A toy racing car carries a rear wing on its two side walls. It has no aerodynamic task; it gives the car its look, and it is the bodywork that fingers catch first.

- Each wall has a tab 6 mm long, 2.5 mm thick and 2.5 mm high, 21.5 mm from the centre line.
- The wall's edge carries the wing from 5.5 mm ahead of the tab's middle.
- The solar panel ends 37 mm ahead of the tabs and should stay in the light.
- The wing must stay within 45 mm of the centre line, inside the wheels' outer faces.
- A finger may press down on either tip with 10 N.
- No sharp corners.
- Yearly need: 50,000, with a new outline each season.

A finger on the tip sets the chord. The span is 80 mm, so the tip stands 17.2 mm outside the wall's slot and 10 N bends the wing with 172 N mm.

At the slot the wing is about 13.3 mm deep, and the slot takes 5.9 mm of it. The 7.4 mm left, in 2.5 mm plywood, sees about 22 MPa. That is the weakest section, and a load test has to confirm it. The face grain must run along the span: with the grain fore and aft, the core of a three-ply sheet would carry the finger almost alone, at about 200 MPa, and break.

The leading edge sweeps back toward the tips and reaches only 9.5 mm ahead of the tabs, well behind the panel. The trailing edge is a shallow arc between two tips that point aft. Their rear corners are rounded to 3 mm; the front ones are blunt, at 117 degrees, and left plain.

The outline is laser cut, since it changes yearly. Slots 0.08 mm shorter than the tabs hold the wing while its glue sets.

CAD program (CadQuery, mm):

```python
"""Wing."""

import cadquery as cq

PLY, PLY_SCATTER = 2.5, 0.1  # sheets are gauged; one that is further off gets programs for its own thickness
SLOT_W = PLY + PLY_SCATTER  # takes the thickest sheet; glue fills the rest
TIGHT = 0.08  # a slot is this much shorter than its tab, and grips while the glue sets, whatever the sheet
WALL_Y = 21.5
WING_TAB = 6
WING_SPAN = 80
WING_LEADING = [(-9.5, 0), (-7, 23), (-6.5, 32), (-2.5, WING_SPAN / 2)]
WING_TIP = [(13, WING_SPAN / 2), (14, 32.5), (7.5, 28)]
WING_TRAILING = 4  # on the centre line
WING_TIP_CORNER = 3


def slot(body, length, points):
    """Cuts the slots for tabs of that length."""
    slots = cq.Workplane("XY").pushPoints(points).rect(length - TIGHT, SLOT_W).extrude(PLY)
    return body.cut(slots)


root_x, root_y = WING_TIP[-1]
half = WING_LEADING + WING_TIP
other_half = [(x, -y) for x, y in reversed(half)]

wing = (
    cq.Workplane("XY")
    .polyline(half)
    .threePointArc((WING_TRAILING, 0), (root_x, -root_y))
    .polyline(other_half[1:-1], includeCurrent=True)
    .close()
    .extrude(PLY)
    .edges("|Z")
    .filter(lambda e: e.Center().x > WING_TRAILING)
    .fillet(WING_TIP_CORNER)
)
wing = slot(wing, WING_TAB, [(0, -WALL_Y), (0, WALL_Y)])

result = wing
```
